A refrigerator door of about 15 kg turns on two vertical steel pins, and needs a bearing at each: 6,000 a year, the same piece at top and bottom. Measure along the pin from the outer face of the door's hinge plates.

- Pins are 11.8 mm in diameter. The plates have 16 mm holes.
- At the bottom the plates are 10.8 mm thick in all, and the fixed bracket's face lies 1.5 mm away from them. The door's weight rests there.
- At the top the plate is 3 mm thick, with free space of 19 mm diameter beyond it. A 2.5 mm spring wire stands beside the pin, 12.1 mm from its axis, and turns with the door.
- The door swings through 110 degrees many times a day and rises 1.5 mm near full opening.
- Someone leaning on the open door puts up to 2.9 kN sideways on the lower pin.
- No grease near food. Replaceable without tools once the door is off.

Running dry against steel, and wanted by the thousand, this is a moulded acetal bush.

A flange 1.5 mm thick fills the gap at the bottom and carries the door. It is 20 mm across and bears on about 110 mm² round the 16 mm hole, so 150 N gives only 1.4 MPa. At the top the same flange passes the spring wire with 0.8 mm to spare.

The body is 15.8 mm in diameter, a slip fit in the 16 mm hole, so it pulls out by hand. The door and bracket keep it in place. It reaches 11.5 mm in, which backs it over the whole thickness of the lower plates. In the worst case the pin presses over that thickness with 2,900 / (11.8 × 10.8) = 23 MPa.

The bore opens from 12 to 12.2 mm towards the flange and the body widens slightly the same way, as draft for the mould. The inner end is chamfered to find its hole.

CAD program (CadQuery, mm):

```python
"""Bush."""

import cadquery as cq

PIN_R = 5.9
BUSH_D = 16
BUSH_RIM = 10
BUSH_FLANGE = 1.5

seat, bore = BUSH_D / 2 - 0.1, PIN_R + 0.1

result = (
    cq.Workplane("XZ")
    .polyline([(bore, -11.5), (seat - 0.5, -11.5), (seat - 0.1, -11), (seat, 0),
               (BUSH_RIM, 0), (BUSH_RIM, BUSH_FLANGE), (bore + 0.1, BUSH_FLANGE)])
    .close()
    .revolve(360, (0, 0, 0), (0, 1, 0))
)
```
